The rotor core of a six-pole servo motor is a 22 mm stack of thin sheets; this is the sheet. All sizes are from the shaft's axis.

The shaft is 12.95 mm across where the core is bonded on, with a keyway 3 mm wide whose floor is 5.2 mm from the axis. All sheets must line up on it.

Six magnets lie round the core, each 10.2 mm wide and 3 mm thick at its middle, flat inside and curved outside to a radius of 14.2 mm. They are glued on and then wrapped with a band, and they must sit evenly spaced without a jig. Peak torque is 1.97 N m, speed 3000 rpm. The core carries the magnets' return flux and should need little balancing. For 8,000 motors a year, count on some 350,000 pieces.

Run-out matters most, so hole and outline are cut in one stroke of a compound die, from 0.5 mm M400-50A. Forty-four sheets make the 22 mm.

Magnets with a flat back want flats: six of them, 11.2 mm from the axis, which with 3 mm of magnet gives the 14.2 mm radius. Between the flats small nibs stand out to 26.8 mm diameter. They leave 10.3 mm for each 10.2 mm magnet, so the spacing comes from the die and no jig is needed. The nibs end below the magnets' outer face and don't touch the band.

The hole is 13 mm, which gives the bond 0.05 mm on the diameter. A tab 2.9 mm wide reaches in to 5.4 mm from the axis, 0.2 mm off the keyway's floor, and lines up every sheet. Behind each magnet 4.7 mm of steel is left for the flux, and 4.6 mm over the reliefs beside the tab. Punched corners are 0.25 mm, except at the feet of the nibs, which are sharp so that the magnets lie flat, and at the mouths of the reliefs, where nothing bears.

With 0.25 mm corners at the tab's root the sheet wouldn't slide on to the shaft: they would overlap the keyway's sharp edges by 0.1 mm on each side. Sharp corners would clear the edges only until the punch had worn to a radius of some 0.1 mm. So a round relief, 0.6 mm across, is punched at each side of the root. It clears the keyway's edge by 0.1 mm, and the shaft needs no chamfer there.

The model, in build123d:

```python
"""Rotor lamination."""

import math
from functools import cache
from build123d import *

SHEET = 0.5
PUNCH_CORNER = 0.25
POLES = 6
MAGNET_WIDE, MAGNET_SEAT, MAGNET_PLAY = 10.2, 11.2, 0.1  # 0.7 of the pole pitch, for little cogging
CORE_D = 26.8
CORE_HOLE = 13
TAB_WIDE = 2.9
TAB_AT = 5.4
RELIEF_D, RELIEF_OUT, RELIEF_AT = 0.6, 1.7, 6.3  # beside the tab's root


@cache
def make_rotor_lamination():
    with BuildPart() as lamination:
        with BuildSketch() as sketch:
            Circle(CORE_D / 2)
            with PolarLocations(MAGNET_SEAT, POLES, 90):  # flats for the magnets, with nibs between them
                Rectangle(CORE_D, MAGNET_WIDE + MAGNET_PLAY, align=(Align.MIN, Align.CENTER), mode=Mode.SUBTRACT)
            Circle(CORE_HOLE / 2, mode=Mode.SUBTRACT)
            with Locations((0, TAB_AT)):  # the tab lies in the shaft's keyway
                Rectangle(TAB_WIDE, TAB_WIDE, align=(Align.CENTER, Align.MIN))
            fillet(sketch.vertices().filter_by(lambda v: math.hypot(v.X, v.Y) < CORE_HOLE / 2 - 0.1 or math.hypot(v.X, v.Y) > CORE_D / 2 - 0.1), PUNCH_CORNER)
            with Locations((-RELIEF_OUT, RELIEF_AT), (RELIEF_OUT, RELIEF_AT)):  # room for the keyway's sharp edges
                Circle(RELIEF_D / 2, mode=Mode.SUBTRACT)
        extrude(amount=SHEET)
    return lamination.part


result = make_rotor_lamination()
```
